Two upright columns form the spine of a reception robot's torso, 28 mm to either side of its middle. Each stands between a steel bracket below and the shoulder plate above, 470 mm apart. Both plates are 4.76 mm thick and take one M8 × 20 screw per column, on its axis.

The chest and back plates are clamped to the columns by M5 bolts that run front to rear, 65 and 260 mm above the foot. The stop button's pillars use a third bolt at 371.

When the torso bows with its arms out, the pair sees up to 60 N m of forward bending. The top should move less than 2 mm. There is room for a section up to 45 mm square. Ten pieces a year.

Stiffness sets the section, since strength is easy here. I take a 30 × 30 mm slotted profile in 6063-T6, which needs only sawing, tapping and cross-drilling.

Its second moment is about 37,700 mm⁴. With 30 N m per column, the top moves 30,000 × 470²/(2 × 69,000 × 37,700) ≈ 1.3 mm. The stress is 30,000 × 15/37,700 ≈ 12 MPa.

The profile's 6.8 mm core bore is already the tapping size for M8, so each end gets a thread 20 mm deep. The screw reaches 15 mm into it. The ends must be cut square, because they set the torso upright.

Three 5.5 mm holes run front to rear for the M5 bolts. They pass through the middle of the slots and cut only the core, which adds little to the bending stiffness.

The model, in CadQuery:

```python
"""Column."""

import cadquery as cq

STOP_Z = 1066
CLEAR = {2: 2.4, 2.5: 2.9, 3: 3.4, 4: 4.5, 5: 5.5, 6: 6.6, 8: 9}
CORE = {2: 1.6, 2.5: 2.05, 3: 2.5, 4: 3.3, 5: 4.2, 6: 5.0, 8: 6.8}
HIP_TOP = 695
COLUMN_W = 30
COLUMN_L = 470
COLUMN_BOLTS = (760, 955)


def column_section():
    """30 x 30 slotted profile."""
    h = COLUMN_W / 2
    side = [(h - 1, -h), (h, 1 - h), (h, -4), (h - 2.2, -4), (h - 2.2, -8.2), (h - 5, -8.2), (h - 9, -4.2), (h - 9, 4.2), (h - 5, 8.2), (h - 2.2, 8.2), (h - 2.2, 4), (h, 4)]
    return [(x * c - y * s, x * s + y * c) for c, s in ((1, 0), (0, 1), (-1, 0), (0, -1)) for x, y in side]


COLUMN_THREAD = 20

column = (
    cq.Workplane("XY")
    .polyline(column_section())
    .close()
    .extrude(COLUMN_L)
    .faces(">Z")
    .workplane()
    .hole(CORE[8])
    .faces("<Z")
    .workplane()
    .hole(8, COLUMN_THREAD)
    .faces(">Z")
    .workplane()
    .hole(8, COLUMN_THREAD)
)

bolt_holes = (
    cq.Workplane("XZ")
    .pushPoints([(0, z - HIP_TOP) for z in (*COLUMN_BOLTS, STOP_Z)])
    .circle(CLEAR[5] / 2)
    .extrude(COLUMN_W / 2, both=True)
)

result = column.cut(bolt_holes)
```
